Two hinges hang a control cabinet's door, and their M4 screws need something to bite in behind 1.9 mm sheet, on the door's edge flange as well as on the cabinet's wall. On both, the screws sit 22.5, 47.5, 462.5 and 487.5 mm above the lower edge and reach 5.1 mm beyond the sheet; the space inside is 506.2 mm tall between top and bottom panels. On the door, the screw line lies 8.5 mm behind the front face, the inner bend ends at 3.8 mm and the flange at 20 mm; on the wall the line lies 11.5 mm behind the front, with the same bend. A pull on the open door puts 900 N into a stay near the top hinge; at two per cabinet, 120 are needed yearly.

One bar can back both hinges and spread their pull over the whole edge, so the strip runs from panel to panel and is stitch-welded along its length and welded across both ends. At the full 506.2 mm it would have no play in its space, and a bend or a cut that is a few tenths off would keep it out. So it is 505.2 mm long; the end welds bridge the 0.5 mm left at each end. It is laser-cut from S235, tapped M4, and coated with the door or wall that it is welded to.

The door sets the width. Between the bend at 3.8 mm and the flange's edge at 20 mm there is room for 16 mm. The screw line isn't in the middle of that space, so the holes sit 3.5 mm off the strip's centre. The same strip clears the bend on the wall too, and one drawing serves both places.

The screws need only 5.1 mm of thread. The strip is 9.53 mm thick for stiffness, which grows with the cube: a 5 mm strip would have one seventh of it, and would leave more of the hinge's pull to the thin sheet. The corners of the end welds may still yield locally; this is to be tested.

CAD program (build123d, mm):

```python
"""Hinge strip.

x runs from the screw line toward the cabinet's back, y upward from the lower edge of door and wall;
the face z = STRIP_T lies on the sheet.
"""

from build123d import *

CAB_H = 510
CAB_D = 280
SHEET = 1.9
DOOR_D = 20
DOOR_GAP = 2
SHELL_D = CAB_D - DOOR_D - DOOR_GAP
HINGE_Z, HINGE_HOLES = (35, CAB_H - 35), (25, 25)
HINGE_Y = -SHELL_D - DOOR_GAP / 2
END_GAP = 0.5  # play at each end, bridged by the end weld
STRIP_W, STRIP_L, STRIP_T, STRIP_OFFSET = 16, CAB_H - 2 * (SHEET + END_GAP), 9.53, 3.5


def corners(pitches, centre=(0, 0)):
    return [(centre[0] + i * pitches[0] / 2, centre[1] + j * pitches[1] / 2) for i in (-1, 1) for j in (-1, 1)]


HINGE_SCREWS = [hole for z in HINGE_Z for hole in corners(HINGE_HOLES, (HINGE_Y, z))]
DOOR_HINGE_HOLES = [hole for hole in HINGE_SCREWS if hole[0] < HINGE_Y]
STRIP_HOLES = [(0, z) for _, z in DOOR_HINGE_HOLES]

with BuildPart() as piece:
    with BuildSketch():
        with Locations((STRIP_OFFSET, CAB_H / 2)):
            Rectangle(STRIP_W, STRIP_L)
    extrude(amount=STRIP_T)
    with Locations(*STRIP_HOLES):
        Hole(2)

result = piece.part
```
